Design the side walls that keep spray out of a drone's electronics bay (IP64). There are four openings per aircraft, so 400 a year.

- Floor and roof are 50 mm apart. Each has a groove 1.2 mm deep for the wall, 1.5 mm wide in the floor and 2.5 mm in the roof, filled with sealant.
- Measured from the aircraft's centre, the grooves' middle line runs through (168, 25.8), (129, 41), (121, 122) and (106, 132.8) mm, with corners rounded to 2.5 mm. The other three openings are its mirror images.
- At both ends the wall meets a 2 mm foam strip on a block. The strips' faces lie 26 mm to the side of the arm axes, which leave the centre at 0° and 60°.
- The wall carries no structural load.

With no load to carry, the wall can be thin sheet: 1 mm of 5052-H32, which bends without cracking at a 2 mm inside radius. It is laser cut as a plain rectangle and gets two bends in opposite directions, which follow the grooves.

The height is 52.2 mm. That puts 1.1 mm into each groove and leaves 0.1 mm at each groove's floor for sealant, so the wall never holds the plates apart. In the narrower groove it has 0.25 mm of sealant on each side.

Top and bottom edges are alike and there are no holes. The same piece, turned over, therefore fits the mirrored openings, and one part number serves all four.

The ends are cut square and press into the foam by about 0.65 mm at their deepest corner. At the 0° arm only that corner bites, so this joint needs a spray test.

The model, in build123d:

```python
"""Flank wall. The same piece, turned over, serves all four flanks."""

from build123d import *

BAY_H = 50
WALL_T = 1
WALL_BEND_R = 2
WALL_LAP = 1.1
FLANK_LINE = [(168, 25.8), (129, 41), (121, 122), (106, 132.8)]
WALL_H = BAY_H + 2 * WALL_LAP


def flank_line():
    with BuildLine() as line:
        FilletPolyline(*FLANK_LINE, radius=WALL_BEND_R + WALL_T / 2)
    return line.wire()


with BuildPart() as wall:
    with BuildSketch():
        trace(flank_line().edges(), WALL_T)
    extrude(amount=WALL_H / 2, both=True)

result = wall.part
```
